The end cell of a battery hands its current, 750 A for 30 seconds, to a round conductor that leads up to the terminal. This piece joins that conductor, 13 mm across, to five plate lugs. The lugs are 14 × 2.8 mm at 7.9 mm pitch and enter from below by 4 mm. The conductor stands upright, its axis 8.1 mm along the row from the middle lug, with its foot 6 mm above the piece's underside. Along the row the cell is 45 mm long. The plant can't use lead, and the units stay dry; 500,000 a year.

A flat bar, 21 × 44 × 6 mm, gives 125 mm² across the row after draft, so even the full 750 A stays at 6 A/mm². Its top lies at the conductor's foot, and 2 mm of metal remains over the lugs' ends.

The conductor could be cast in one with the bar, but a solid 13 mm column on a 6 mm bar would cool last and shrink hollow. So it is a separate rod, and the zinc is cast round it. A collar 8 mm high, 19 mm across at its foot and 17 at its top, holds it upright and adds π × 13 × 8 = 327 mm² of contact. The collar fits within the bar's width, so the outline stays simple, with 1° of draft on the bar's sides.

CAD program (build123d, mm):

```python
"""Positive post strap."""

from build123d import *

DRAFT = 1
CASE_W = 168
CASE_L = 286
CELLS = 6
WALL = 2.2
PARTITION = 1.3
CELL_PITCH = (CASE_L - 2 * WALL + PARTITION) / CELLS
CELL_YS = [(k - (CELLS - 1) / 2) * CELL_PITCH for k in range(CELLS)]
COVER_W = 173
COVER_L = CASE_L + COVER_W - CASE_W
POST_Y = COVER_L / 2 - 19.5
ROD_D = 13
POSITIVES = 5
POS_T = 2.8
NEG_T = 2.5
LUG_W, LUG_H, LUG_IN = 14, 12, 4
SEP_T = 1.3
SEP_WEB = 0.25
PLATE_PITCH = POS_T + NEG_T + 2 * SEP_T
STRAP_W, STRAP_T, STRAP_L = 21, 6, 44
ROD_Y = POST_Y - CELL_YS[-1]
ROD_SEAT_D = 19
ROD_SEAT_H = 8


def level(z):
    return Plane.XY.offset(z)


def lug_row(lugs):
    """The lugs of a cell's like plates, as they stand in their strap."""
    with BuildPart() as row:
        with BuildSketch(level(LUG_IN if lugs == POSITIVES else LUG_IN - SEP_WEB)):
            with GridLocations(0, PLATE_PITCH, 1, lugs):
                Rectangle(LUG_W, POS_T if lugs == POSITIVES else NEG_T)
        extrude(amount=-LUG_H)
    return row.part


def strap_bar(lugs):
    """The bar that is cast onto the lugs of like plates."""
    with BuildPart() as bar:
        with BuildSketch():
            RectangleRounded(STRAP_W, STRAP_L, 0.6)
        extrude(amount=STRAP_T, taper=DRAFT)
        add(lug_row(lugs), mode=Mode.SUBTRACT)
    return bar.part


lugs = POSITIVES

with BuildPart() as strap:
    add(strap_bar(lugs))
    with Locations((0, ROD_Y, STRAP_T + ROD_SEAT_H / 2)):
        Cone(ROD_SEAT_D / 2, ROD_SEAT_D / 2 - 1, ROD_SEAT_H)
        Cylinder(ROD_D / 2, ROD_SEAT_H, mode=Mode.SUBTRACT)

result = strap.part
```
